A square mast slides up and down by 300 mm through the top of a cart's plastic tower, and this piece finishes the opening round it. The mast is 190 mm square with 55 mm corner radii. The opening is 202.4 mm square with 61.2 mm radii, on the same axis. The tower is two half shells, whose seam runs from front to rear through the middle of the opening. One stays; the other is screwed to it and comes off sideways. Taking the flat rear part of the tower's top as zero, the 3 mm skin slopes down to 62 mm below it at the front of the opening. Fingers and drapes must not be drawn in. The piece carries no load and is wiped with disinfectant. Twenty are needed a year.

Because the tower's top slopes, a flat ring would leave a gap at the front. I use a straight sleeve 140 mm tall. Its lower end lies 78 mm below the flat top, so it still reaches 16 mm under the skin's outside at the lowest point. It stands 62 mm above the flat top.

The outside is 202 mm square, which leaves 0.2 mm to the opening all round. Glue fills this only at the half shell that stays, so that the other still comes off. The inside is 193 mm, which leaves 1.5 mm to the mast: enough not to rub, and too little for a finger. Between the two remains a 4.5 mm wall. A 2 mm chamfer takes the sharpness off the top edge.

The sleeve alone would not keep drapes out: their film is 0.1 mm thick or less, and the mast could drag it down into the 1.5 mm gap. So a silicone lip closes the gap, glued with silicone adhesive to the 2.5 mm flat that the chamfer leaves on top. It points up and reaches 3.5 mm inward from the sleeve's inside, so that it presses on a centred mast by 2 mm all round. If the mast leans until it touches the sleeve, the gap on the other side grows to 3 mm, and the lip still presses there by 0.5 mm. It is 6 mm tall, so that it stands steeply against the mast, which then does not fold it down into the gap on its way down.

The sleeve is printed upright in PETG, then filled and painted, except on the flat, where the lip's glue needs the bare plastic. Below the chamfer the section is the same at every height, so it needs no supports. The lip is a piece of its own, cast as one ring in a printed mould. It is 2.5 mm thick at its root and 1 mm at its tip. Inside, it is 193 mm square with 56.5 mm radii at the root, and 186 mm with 53 mm radii at the tip. The program builds the sleeve, with the flat for the lip.

The part in CadQuery (millimetres):

```python
"""Collar, without its silicone lip. z = 0 is its lower end, 78 mm below the flat part of the tower's top. COLLAR_Z and COLLAR_TOP are heights above the floor."""

import cadquery as cq

COLLAR_Z, COLLAR_TOP, COLLAR_HALF = 1180, 1320, 101
MAST_HALF = 95
MAST_R = 55


def slab(length, width, r, z0, z1):
    return (
        cq.Workplane("XY", origin=(0, 0, z0))
        .rect(length, width)
        .extrude(z1 - z0)
        .edges("|Z")
        .fillet(r)
    )


collar = (
    slab(2 * COLLAR_HALF, 2 * COLLAR_HALF, MAST_R + 6, 0, COLLAR_TOP - COLLAR_Z)
    .faces(">Z")
    .edges()
    .chamfer(2)  # leaves a flat of 2.5 for the lip
    .cut(slab(2 * MAST_HALF + 3, 2 * MAST_HALF + 3, MAST_R + 1.5, 0, COLLAR_TOP - COLLAR_Z))
)

result = collar
```
